- Encloses the warm-air path under a plate reader's deck: a fan blows in, the air passes a heater and rises through two deck openings.
- Datum: fan axis at the deck's flat underside; x right, y rear, z down.
- Fan: 40 × 40 × 10 mm, four M3 screws at 32 mm pitch, seated at z = 18. A foam seal presses lightly on it from below.
- Heater: 70 × 48 mm, centred at x = 65, hung from the deck and reaching z = 16. A lug 32 mm wide leaves to the rear at z = 3 to 7; a spacer fills z = 0 to 3 there.
- Deck openings: x = 102 to 116, 40 mm wide, and x = 216 to 276, 24 mm wide.
- Deck threads: M3 at x = -36 and 296, y = ±18.
- Another opening, which ends at x = -42, must stay uncovered.
- The heater can reach 90 °C before its cut-out opens.
- 800 a year.

The deck already forms one side of the air path, so the duct is an open tray, 320 × 54 × 18 mm. It is laser-cut from 1 mm 5052 aluminium and folded. That needs no tool of its own at 800 a year, and the metal is untroubled by a heater at 90 °C.

Inside, the tray is 17 mm deep and 52 mm wide. This leaves 1 mm past the heater's fins and 2 mm at each side, so most of the air has to go through the fins.

The long walls stand on the deck with their bare edges. Only the ends have feet, 10 mm long with two screws each; the left foot stops 2 mm short of the opening that must stay free. The corners are left open for folding.

A notch 33 mm wide and 7.5 mm deep lets the heater's lug out with 0.5 mm to spare. The fan blows through a 36 mm hole. The 4.2 mm holes round it take clinch nuts, so the fan can be changed without reaching inside.

The part in CadQuery (millimetres):

```python
"""Duct.

The origin is the middle of the tray's open side, 130 mm to the right of the fan's axis.
x points right and z down as in the brief, but y points to the front: the heater's lug leaves at -y.
"""

import cadquery as cq

DUCT_X, DUCT = 230, (320, 54, 18)
FAN_X = 100
HEATER_X = 165
HEATER = (70, 48, 4)
HEATER_GAP = 3
FAN_HOLES = [(x, y) for x in (-16, 16) for y in (-16, 16)]
DUCT_SCREWS = [(s * (DUCT[0] / 2 + 6), y) for s in (-1, 1) for y in (-18, 18)]


def tray(size):
    """A 1 mm sheet box, open toward z = 0, with a foot at each end."""
    x, y, top = size[0] / 2, size[1], size[2]
    foot = x + 10
    width, length = y - 5, size[0] - 5

    def bends(outer):
        """Selects the outer or inner corners of the bends, without the tips of the feet."""
        return lambda e: (
            abs(e.Center().x) < x + 5
            and (e.Center().z < 0.5 or e.Center().z > top - 0.5) == outer
        )

    ends = (
        cq.Workplane("XZ")
        .workplane(offset=-width / 2)
        .polyline([
            (-foot, 0), (-x + 1, 0), (-x + 1, top - 1), (x - 1, top - 1), (x - 1, 0), (foot, 0),
            (foot, 1), (x, 1), (x, top), (-x, top), (-x, 1), (-foot, 1),
        ])
        .close()
        .extrude(width)
        .edges("|Y").filter(bends(False)).fillet(1)
        .edges("|Y").filter(bends(True)).fillet(2)
    )

    inside = (
        cq.Workplane("XY")
        .box(length, y - 2, top - 1, centered=(True, True, False))
        .edges("|X and >Z").fillet(1)
    )
    sides = (
        cq.Workplane("XY")
        .box(length, y, top, centered=(True, True, False))
        .edges("|X and >Z").fillet(2)
        .cut(inside)
    )
    return ends.union(sides)


screws = cq.Workplane("XY").pushPoints(DUCT_SCREWS).circle(3.4 / 2).extrude(1)

fan = cq.Workplane("XY", origin=(FAN_X - DUCT_X, 0, 1))
fan_opening = fan.circle(36 / 2).extrude(DUCT[2] - 1)
fan_screws = fan.pushPoints(FAN_HOLES).circle(4.2 / 2).extrude(DUCT[2] - 1)

heater_slot = (
    cq.Workplane("XY", origin=(HEATER_X - DUCT_X, -DUCT[1] / 2, 0))
    .rect(33, 4)
    .extrude(HEATER_GAP + HEATER[2] + 0.5)
)

duct = tray(DUCT).cut(screws).cut(fan_opening).cut(fan_screws).cut(heater_slot)

result = duct
```
